Background: a greased gearbox on a field robot is closed by a screwed cover, and this part keeps grease in and water out. The datum is the wheel axis; the pinion's axis lies 43.2 mm from it.

- It lies in a rebate 1.2 mm deep. The rebate's outer wall follows radii of 44.5 mm about the datum and 22 mm about the pinion's axis, with 5 mm blends where they meet.
- The cover's spigot forms the inner wall, 3.3 mm inside the outer one all round.
- The cover must seat metal to metal, as its position sets a bearing.
- It must go in by hand and stay put while the cover is fitted.
- Mineral grease, rain and mud; 40 a year.

Because the cover has to seat on metal, the gasket can't be a flat one between the faces. It has to be squeezed inside the rebate and still leave itself somewhere to go, since rubber changes shape but hardly shrinks.

I cut it from 1.5 mm nitrile sheet, which stands up to mineral grease. The 1.2 mm rebate squeezes it by a fifth. It is 2 mm wide, so its section of 3.0 mm² fills about three quarters of the 3.3 x 1.2 mm channel. A strip as wide as the channel would have a section of 4.95 mm² in a space of 3.96 mm², and would hold the cover off its seat.

Its outside follows the rebate's outer wall exactly, so the wall keeps it in place and the free space lies on the spigot's side. It is one closed ring with no joint to leak. Cutting from sheet needs no mould.

The part in CadQuery (millimetres):

```python
"""Gasket."""

import cadquery as cq

MODULE = 0.8
PINION_TEETH = 10
GEAR_TEETH = 98
CENTRES = MODULE * (PINION_TEETH + GEAR_TEETH) / 2
ROOM_R = 41.5
PINION_ROOM_R = 19
ROOM_BLEND = 8
GASKET_T = 1.5
GASKET_W = 2
REBATE_W = 3


def gearbox_room(grow=0):
    gear_room = cq.Workplane("XY").circle(ROOM_R + grow).extrude(GASKET_T)
    pinion_room = (
        cq.Workplane("XY")
        .center(CENTRES, 0)
        .circle(PINION_ROOM_R + grow)
        .extrude(GASKET_T)
    )
    return (
        gear_room.union(pinion_room)
        .edges("|Z")
        .filter(lambda e: abs(e.Center().y) > 1)
        .fillet(ROOM_BLEND - grow)
    )


result = gearbox_room(REBATE_W).cut(gearbox_room(REBATE_W - GASKET_W))
```
